Each side of a tracked robot carries a raised plate for the customer's name label.
- It lies on a flat, upright steel sheet, 2.5 mm thick.
- Two M3 × 6 screws come through the sheet from behind, 160 mm apart on the plate's long centreline. No screw may show in front.
- The label needs a flat face of at least 170 × 30 mm.
- There is room for 230 × 60 mm, centred between the screws. It may stand out 9 mm at most, because it counts towards the machine's width.
- It gets knocks, splashes and sun, but carries no load.
- 200 a year are needed, and the size may change for a big customer.

At 200 a year, with a size that may change, a mould isn't worth having. The plate is printed in PA12 powder, which is tough enough for knocks.

It is 192 × 36 × 7 mm with 4 mm corners. A 1.5 mm chamfer round the front edge lets things slide off, and leaves 189 × 33 mm flat for the label.

The screws come from behind and have only 3.5 mm left after the sheet. Threads in plain nylon would be weak at that length, so two blind 4 mm holes take brass M3 inserts, 4 mm long, melted in. The holes are 5.5 mm deep, which gives displaced plastic somewhere to go. That leaves 1.5 mm of unbroken front over each one.

CAD program (build123d, mm):

```python
"""Nameplate."""

from functools import cache
from build123d import *

NAMEPLATE = (192, 36, 7)
NAMEPLATE_SCREWS = [(-80, 0), (80, 0)]
DOWN = (Align.CENTER, Align.CENTER, Align.MAX)
FLIP = Rot(180, 0, 0)


def drill(d, depth, places):
    """Holes down from each place."""
    with Locations(*places):
        Cylinder(d / 2, depth, align=DOWN, mode=Mode.SUBTRACT)


INSERT_D, INSERT_L = 4, 4
INSERT_HOLE = INSERT_L + 1.5


@cache
def make_nameplate():
    with BuildPart() as plate:
        with BuildSketch():
            RectangleRounded(*NAMEPLATE[:2], 4)
        extrude(amount=NAMEPLATE[2])
        chamfer(plate.faces().sort_by(Axis.Z)[-1].edges(), 1.5)
        drill(INSERT_D, INSERT_HOLE, [Pos(*p) * FLIP for p in NAMEPLATE_SCREWS])
    return plate.part


result = make_nameplate()
```
